A robot's connector box is a channel of 1.5 mm steel sheet, 166 mm wide outside, with its back against the robot's base and two side walls reaching 68.9 mm out; its outer bends have a radius of 3.5 mm. This piece closes the lower end, flush with the channel's outside, and carries a small circuit board and a battery, together under 100 g, on self-clinching M3 standoffs that need 4.2 mm holes. The box's lid rests on 70 mm spacers in the channel, and its 4 mm foam tape seals on the ends of the side walls and on this piece's front edge. Seen from below, with the middle of the back edge as datum (across, out), the board's standoffs are at (4, 21), (66, 21), (4, 57) and (66, 57), and the battery's at (−31, 21) and (−31, 57). No splash water may enter at the joint, and 300 are needed a year.

The joint has to keep water out and the load is trivial, so the plate is welded to the channel along the three edges that meet it. That settles the material: DC01 sheet, which welds and takes powder coating. At 1.5 mm it matches the channel, so both edges melt alike under the TIG torch.

The plate covers the channel's end instead of sitting inside it, which leaves the seam on the outside where the torch reaches. Along the back edge the bead is then ground flush, because that face lies against the robot's base. It is therefore 166 × 68.9 mm, and its two back corners have the channel's 3.5 mm outer radius. The front corners stay square to meet the ends of the side walls.

Six 4.2 mm holes take the standoffs. Laser cutting makes outline and holes in one pass, and the piece needs no bend. It is tumbled before welding to take off the burr.

The part in CadQuery (millimetres):

```python
"""Box floor."""

import cadquery as cq


def corners(wide, high):
    return tuple((u * wide / 2, v * high / 2) for u, v in ((1, 1), (-1, 1), (-1, -1), (1, -1)))


BOX_SIZE = (166, 158)
BOX_SHEET = 1.5
BOX_BEND = 2
SPACER = 70
BOX_DEEP = BOX_SHEET + SPACER
LID_FOAM = (6, 4)
BOX_WALL = BOX_DEEP - 0.65 * LID_FOAM[1]  # the spacers stop the lid with the foam squeezed by 35%
BOARD_HOLES = corners(62, 36)
BOARD_AT = (35, 39)
BATTERY_HOLES = ((0, 18), (0, -18))
BATTERY_AT = (-31, 39)


def shifted(spots, at):
    return tuple((at[0] + u, at[1] + v) for u, v in spots)


BOX_OUTER = BOX_BEND + BOX_SHEET
STANDOFF_SPOTS, STANDOFF_D = shifted(BOARD_HOLES, BOARD_AT) + shifted(BATTERY_HOLES, BATTERY_AT), 4.2

end = (
    cq.Workplane("XY")
    .box(BOX_SIZE[0], BOX_WALL, BOX_SHEET, centered=(True, False, False))
    .edges("|Z").edges("<Y").fillet(BOX_OUTER)
    .faces(">Z").workplane(origin=(0, 0, 0))
    .pushPoints(STANDOFF_SPOTS)
    .hole(STANDOFF_D)
)

result = end
```
